A thin PC-ABS cover, formed in two halves, closes an electronics box, and it needs fixing points that do not show from the front. The part stands inside the cover, between its roof and a 3 mm steel back plate, a distance of 67.8 mm. An M6 × 10 screw comes through the plate into a heat-set insert, 7 mm across and 10 mm long. Near the cover's corners the flat of the roof reaches only 9.8 mm from the screw's axis before it curves away. A therapist may pull on a cover half with 200 N, shared by four of these. Indoor use; 960 are needed a year.

A formed sheet cannot have bosses of its own, so I bond posts into it. ABS rod bonds well to a PC-ABS cover and needs no tool: saw it to 67.8 mm and drill one end.

The diameter is 16 mm. Much over 19 mm would ride up on the roof's curve at the corners and leave the bond standing on an edge. The foot gives 201 mm² of bond, so a 50 N share of the pull is only 0.25 MPa. The 6.5 mm hole is 12 mm deep, which leaves room beyond the 10 mm insert for displaced plastic, and the wall round it is 4.75 mm. In a hole as wide as the 7 mm insert the knurls would have nothing to melt into and the insert would pull out; 6.5 mm gives them 0.25 mm of plastic a side.

The model, in CadQuery:

```python
"""Shell post. Bonded into a head shell, with a seat for an insert"""

import cadquery as cq

HEAD_D = 70
HEAD_WALL = 2.2


def drilled(d, depth):
    """A drill of a diameter and depth, with its point beyond."""
    return (
        cq.Workplane("XZ")
        .polyline([(0, 0), (d / 2, 0), (d / 2, depth), (0, depth + 0.3 * d)])
        .close()
        .revolve(360, (0, 0), (0, 1))
    )


SHELL_POST = (16, HEAD_D - HEAD_WALL)

post = (
    cq.Workplane("XY")
    .circle(SHELL_POST[0] / 2)
    .extrude(SHELL_POST[1])
    .cut(drilled(6.5, 12))  # 0.5 under the insert, for its knurls to melt into
)

result = post
```
